Needed: a bumper for the rear lower corner of a pool robot's left side cover. It must also drag in the water close to the floor, so that this side holds back when the robot turns.

Datum: robot's centre at floor level; x left, y rearward, z up, in mm.

- The cover's face lies at x = 214.9 at (y 201, z 40). Its end is at about y = 218, with a corner of 8 radius in plan.
- Its lower edge is at z = 28, with a corner of 18 radius seen from the side. Its upper edge at the rear end is at z = 52.6, just under the robot's shell.
- The cover's wall is 2.5 thick, with a 7 mm hole at (y 201, z 40). Behind the wall, a rail ends at y = 196.
- Stay above the floor, inside x = 230 and inside the roller's reach at y = 228.
- It knocks against tiled walls and must not scratch them.
- Chlorinated water and sun.
- 30,000 a year, pushed on by hand without tools.

Tiles and repeated knocks call for something soft, so the block is TPE, injection moulded. It is a 1.8 mm skin that follows the cover's corner from y = 193.5 outwards and up to z = 51.5. The mould's core has the form of that corner, so the skin lies close.

Two fins stand in the water near the floor. They are about 2.4 and 1.7 mm thick where they leave the skin, taper to 1.4 and 1.0 mm, and slant down and outwards to tips at x = 223: one at y = 206, z = 9, the other at y = 223, z = 17. Both stay clear of the floor and within the roller's reach. Being thin and soft, they fold when they catch, and they strip out of the mould.

The fins don't hold this side back, and no block within these limits can. Together they show the water about 130 mm², which at the robot's 0.2 m/s gives 0.5 x 1000 x 0.2² x 1.2 x 0.00013 = 0.003 N. A plate that filled all the room here, from x = 200 to 230 and from the floor to z = 52, would show it 1560 mm² and give 0.04 N. Even 1 N would take about 0.042 m², a plate of 200 x 210 mm.

This need therefore stays unmet, and the lead engineer has to choose before the block's mould is cut. What would work is to give the turning to the drive, with each side's track driven on its own. Today one motor drives the right track, and the two rollers, which run the robot's full width, carry the left one along at the same speed. So both rollers would have to be parted in the middle, with a bearing there, and the left track would need a motor of its own. A second motor like today's weighs 1.1 kg and would take the room where the control board and the cable's socket now hang, so the motor tub would have to grow too. The fins could then be left off. The other choice is to keep the one motor, and with it a robot that this block can't turn. Until that is settled, the block keeps its fins.

One 7 mm peg fills the hole in the cover. Its barb is 0.6 mm proud all round and tapers to lead in, so a thumb's push snaps it behind the 2.5 mm wall. The curved corner stops the block from turning, so a second peg isn't needed.

The model, in build123d:

```python
"""Rear corner block."""

from functools import cache
from math import cos, radians, sin, tan
from build123d import *

DRAFT, SHUT_OFF = 0.6, 3  # the second where steel shuts on steel
WALL = 2.5
BARB = 0.6  # on the stems of rubber pieces
SIDE_BOW = 7
END_Y = 218
SEAM_Y, SEAM_END_Z, SEAM_TOP_Z, SEAM_R, SEAM_SLOPE, SEAM_GAP = 210, 53, 116, 190, 19.7, 0.4
STEM_D = 7
COVER_X = 220.6
COVER_R = 8
COVER_Z, CREASE_Z, COVER_TUCK, NOTCH_Y, NOTCH_Z = 21, 37, 5, 165, 28
BLOCK_Y, BLOCK_Z, BLOCK_T, BLOCK_PEG, BLOCK_DIMPLE = 193.5, 51.5, 1.8, (201, 40), 3.6
FIN_ROOT_X, FIN_TIP_X = 210, 223
BLOCK_FINS = [((204, 39), (206, 9)), ((210, 41), (223, 17))]  # y and z of the root and the tip of each fin
SEAM_BLEND = 10  # inside the cover, where its upper rim levels out
RAIL_X = 199.5
ON_BASE = (Align.CENTER, Align.CENTER, Align.MIN)
ON_TOP = (Align.CENTER, Align.CENTER, Align.MAX)
CUT, KEEP = Mode.SUBTRACT, Mode.INTERSECT


def lean(height, draft=DRAFT):
    return abs(height) * tan(radians(draft))


def boss(d, height, mode=Mode.ADD, draft=DRAFT):
    """A drafted round, d across where it starts; a negative height hangs down."""
    tip = d / 2 - lean(height, draft)
    if height > 0:
        Cone(d / 2, tip, height, align=ON_BASE, mode=mode)
    else:
        Cone(tip, d / 2, -height, align=ON_TOP, mode=mode)


def pin(d, height, mode=Mode.ADD):
    """A plain round; a negative height hangs down."""
    Cylinder(d / 2, abs(height), align=ON_BASE if height > 0 else ON_TOP, mode=mode)


def rectangle(width, length, z, r=0, at=((0, 0),), on=Plane.XY):
    with BuildSketch(on.offset(z)) as sketch:
        with Locations(*at):
            RectangleRounded(width, length, r) if r else Rectangle(width, length)
    return sketch.sketch


def seam_outline(drop, x, blend=0):
    """All that lies below the arched seam between shell and side cover."""
    slope = radians(SEAM_SLOPE)
    top, level = SEAM_TOP_Z - drop, SEAM_END_Z - drop
    y, z = SEAM_R * sin(slope), top - SEAM_R * (1 - cos(slope))
    with BuildSketch(Plane.YZ.offset(x)) as sketch:
        with BuildLine():
            ThreePointArc((y, z), (0, top), (-y, z))
            Polyline((-y, z), (-SEAM_Y, level), (-300, level), (-300, -40), (300, -40), (300, level), (SEAM_Y, level), (y, z))
        make_face()
        if blend:
            fillet([v for v in sketch.vertices() if abs(abs(v.X) - SEAM_Y) < 1], blend)
    return sketch.sketch


def cover_x(y, z):
    """The outer face of a side cover."""
    return COVER_X - SIDE_BOW * (y / END_Y) ** 2 - lean(z - CREASE_Z, 1.3) + 0.3 if z >= CREASE_Z else cover_x(y, CREASE_Z) - COVER_TUCK * (CREASE_Z - z) / (CREASE_Z - COVER_Z)


def cover_plan(z, grow, level=None):
    """The cover's section at a height; with a level, it is laid there."""
    with BuildSketch(Plane.XY.offset(z if level is None else level)) as sketch:
        end, x = END_Y - 0.6 + grow, cover_x(END_Y, z) + grow
        with BuildLine():
            ThreePointArc((x, -end), (cover_x(0, z) + grow, 0), (x, end))
            Polyline((x, end), (190, end + 0.6), (190, -end - 0.6), (x, -end))
        make_face()
        fillet(sketch.vertices().group_by(Axis.X)[-1], COVER_R + grow)
    return sketch.sketch


@cache
def cover_form(grow=0):
    with BuildPart() as form:
        loft([cover_plan(z, grow) for z in (COVER_Z - 3, CREASE_Z, SEAM_TOP_Z + 2)], ruled=True)
    return form.part


def cover_outline(grow, x):
    """A side cover as seen from the side."""
    end, low = END_Y + 1 + grow, NOTCH_Z - grow
    with BuildSketch(Plane.YZ.offset(x)) as sketch:
        half = [(NOTCH_Y - 6 + grow / 2, COVER_Z - grow), (NOTCH_Y + grow / 2, low), (end, low), (end, 130)]
        Polygon(*half, *[(-y, z) for y, z in half[::-1]], align=None)
        fillet([v for v in sketch.vertices() if abs(v.X) > END_Y - 5 and v.Y < 50], 18 + grow)
    return sketch.sketch & seam_outline(SEAM_GAP - grow, x, SEAM_BLEND if grow < -1 else 0)


@cache
def cover_solid(grow=0):
    with BuildPart() as solid:
        loft([cover_outline(grow + 0.15, RAIL_X), cover_outline(grow - 0.15, COVER_X + 3)], ruled=True)
        add(cover_form(grow), mode=KEEP)
    return solid.part


def block_corner(side=1):
    """The corner of the side cover that a block covers."""
    return extrude(rectangle(60, 60, RAIL_X - 1, 2, [(side * (BLOCK_Y + 30), BLOCK_Z - 30)], Plane.YZ), 30, taper=SHUT_OFF, mode=Mode.PRIVATE)


with BuildPart() as block:
    add(cover_solid(BLOCK_T))
    add(block_corner(), mode=KEEP)
    for (y0, z0), (y1, z1) in BLOCK_FINS:
        loft([rectangle(2.8, 15, FIN_ROOT_X, 0, [(y0, z0)], Plane.YZ), rectangle(1.4, 3, FIN_TIP_X, 0, [(y1, z1)], Plane.YZ)])
    add(cover_solid(), mode=CUT)
    with Locations(Plane.YZ.offset(cover_x(*BLOCK_PEG) + 1)):  # peg
        with Locations(BLOCK_PEG):
            pin(STEM_D, -WALL - 1.5)
            with Locations((0, 0, -WALL - 1.4)):
                boss(STEM_D + 2 * BARB, -3, draft=20)
            with Locations((0, 0, BLOCK_T)):
                boss(BLOCK_DIMPLE, -BLOCK_T - 1, CUT, 8)

result = block.part
```
